A drone's plastic fuel tank is held up from below by two of these, side by side, 45 mm either side of the centreline. That makes 120 a year.

The tank is 266 mm long with 12 mm radii at its lower ends, and is 140 mm high. Take the middle of its floor as datum. At each end a shelf begins 134.85 mm from the middle, with its underside 49.4 mm above the tank's floor. M4 tee nuts sit in the shelves at ±142.5 mm. Foam pads above the tank must be squeezed by 1 mm when the screws are tight.

Full, the tank weighs about 6.2 kg, and the aircraft pulls 2.5 g. The tank has to come out downward for service. Petrol may drip on the part.

The screws sit only 9.5 mm beyond the tank's end, and half a screw's head takes 3.8 mm of that, so the part has to be a thin strip that wraps the tank and turns outward below the shelves. I cut it from 1.5 mm 5052 sheet, 20 mm wide, which bends without cracking and doesn't mind petrol.

The lower corners are rolled to the tank's 12 mm radius, so they don't dig into the plastic. The ends rise to the shelves and turn outward into feet, 296 mm over all, with 4.5 mm holes. Their height of 49.4 mm sets the squeeze of the pads without any adjustment.

At 2.5 g each foot carries 38 N. The tank is much stiffer than the strip, so it rests on the strip's corners. The lever from the upright to the screw is about 9 mm: the bending is greatest at the screw, where the hole leaves 15.5 mm of the width. 0.33 N m on 5.8 mm³ gives 57 MPa, far below yield. The pads' own push comes on top and is to be measured.

The part in OpenSCAD (millimetres):

```openscad
// Tank cradle.

$fn = 96;

SIDES = [-1, 1];  // the strip's two ends
SLIP = 0.2;
CLEAR_4 = 4.5;  // clearance hole
SPAR_Z = 6.3;
JOINER = 25;
FOAM = 4;
TANK = [266, 224, 140];
TANK_R = 12;
SHELF_Z = -100;
CRADLE = [296, 20, 1.5];
CRADLE_SCREWS = 285;
PAD_SQUEEZE = 1;

BAR_Z = SPAR_Z - JOINER / 2 - SLIP;  // the surface that the foam pads above the tank are pressed against
TANK_TOP = BAR_Z - FOAM + PAD_SQUEEZE;
CRADLE_DEPTH = SHELF_Z - (TANK_TOP - TANK[2]);

// Points of a quarter arc or less, from angle a to angle b
function arc(centre, r, a, b, steps = $fn / 4) =
    [for (i = [0 : steps]) let (t = a + (b - a) * i / steps) centre + r * [cos(t), sin(t)]];

// A hole along z, so far to each side.
module bore(d, depth = 6) {
    cylinder(d = d, h = 2 * depth, center = true);
}

// The bent strip from the middle to its end at +x
module half_strip() {
    length = CRADLE[0];
    thick = CRADLE[2];
    foot = [TANK[0] / 2 - TANK_R, TANK_R];
    knee = [TANK[0] / 2 + 2 * thick, CRADLE_DEPTH - 2 * thick];
    polygon(concat(
        [[0, -thick]],
        arc(foot, TANK_R + thick, -90, 0),
        arc(knee, thick, 180, 90),
        [[length / 2, CRADLE_DEPTH - thick], [length / 2, CRADLE_DEPTH]],
        arc(knee, 2 * thick, 90, 180),
        arc(foot, TANK_R, 0, -90),
        [[0, 0]]
    ));
}

// Screwed on from below, it presses the tank into its pads. The tank stands on z = 0
module tank_cradle() {
    difference() {
        rotate([90, 0, 0])
            linear_extrude(height = CRADLE[1], center = true)
                union() {
                    half_strip();
                    mirror([1, 0]) half_strip();
                }
        for (a = SIDES)
            translate([a * CRADLE_SCREWS / 2, 0, CRADLE_DEPTH])
                bore(CLEAR_4);
    }
}

tank_cradle();
```
